A robot's cables climb through a hollow motor inside a thin steel tube. A bush at each end of the tube holds it and guides the cables in. One design serves both ends. Datum: the axis, at the face on which the bush lies.

- Seats: a 25 mm hole, in the motor's 4 mm thick tail lid at one end and in an aluminium web 9 mm thick at the other.
- Tube: 22 mm outside, 20 mm inside, 142.5 mm long. The two faces are 143 mm apart.
- The two ends turn against each other by 170° either way, at up to 425° a second, for years and without grease.
- Up to ten cables and hoses of 2 to 6 mm pass through and twist with each turn. No edge may chafe them.
- At the motor a socket begins 15 mm from the axis.
- Four a year.

Tube and bush rub on each other dry, at 7.4 rad/s x 11 mm = 82 mm/s, and the cables rub on the mouth. Acetal suits both, and it turns cleanly from rod, which is all that four pieces need.

The spigot is 4 mm long, as deep as the thinner seat. At 25.08 mm it is a light press fit in the 25 mm hole, with a chamfer to start it. A flange 29 mm across and 3 mm thick stops it and still passes the motor's socket.

Inside, the tube slips into a seat turned to 22.2 mm, 0.2 mm larger than itself. The press fit closes the seat by about 0.08 mm, and the 0.12 mm that is left still lets the tube turn. The seat ends in a step level with the face, which is there to hide the tube's cut end. With a bush at both ends the tube is captive and has 0.5 mm of end play.

In front of the step the bore is 19.5 mm and flares to 22.9 mm at the mouth. A bore of 20 mm, like the tube's, is too wide: a tube that lies to one side of its play bares 0.06 mm of its cut edge to the cables. At 19.5 mm the step stands 0.19 mm proud of the tube even then. The bore's own edge at the step is broken by 0.1 mm, to spare the cables.

The part in CadQuery (millimetres):

```python
"""J1 cable bush."""

import cadquery as cq

LEAD_IN = 0.5
MOTOR_LID = 4
SLEEVES = {1: (22, 20), 4: (15, 13), 6: (8, 7)}  # stainless tubes that keep the harness off the hollow shafts
BUSHES = {1: (25, 29, 3), 4: (18, 20.5, 3), 6: (11, 13, 2)}  # at their ends: seat, flange, its thickness
BUSH_PLAY = 0.2
BUSH_PRESS = 0.08
BUSH_LIP = 0.5  # the bush's bore is so much narrower than the sleeve's, to hide the sleeve's cut edge


def broken(d, z0, z1, ends=(1, 1), inside=False, c=LEAD_IN):
    """A cylinder with a chamfer at the ends marked 1."""
    edge = d + (2 * c if inside else -2 * c)
    return ([(edge, z0), (d, z0 + c)] if ends[0] else [(d, z0)]) + ([(d, z1 - c), (edge, z1)] if ends[1] else [(d, z1)])


def bush_profile(axis):
    """A seat for the sleeve behind a flared mouth."""
    (sleeve, bore), (seat, flange, thick) = SLEEVES[axis], BUSHES[axis]
    throat = bore - BUSH_LIP
    return (broken(flange, -thick, 0, (1, 0), c=0.3) + broken(seat + BUSH_PRESS, 0, MOTOR_LID, (0, 1), c=0.3),
            [(throat + 3.4, -thick), (throat + 1, 0.6 - thick)] + broken(throat, 1.8 - thick, 0, (0, 1), True, 0.1)
            + broken(sleeve + BUSH_PLAY, 0, MOTOR_LID, (0, 1), True, 0.3))


def turned(profile):
    """A list of (diameter, z), revolved about z."""
    return (
        cq.Workplane("XZ")
        .polyline([(d / 2, z) for d, z in profile])
        .close()
        .revolve(360, (0, 0, 0), (0, 1, 0))
    )


profile = bush_profile(1)

result = turned(profile[0] + profile[1][::-1])
```
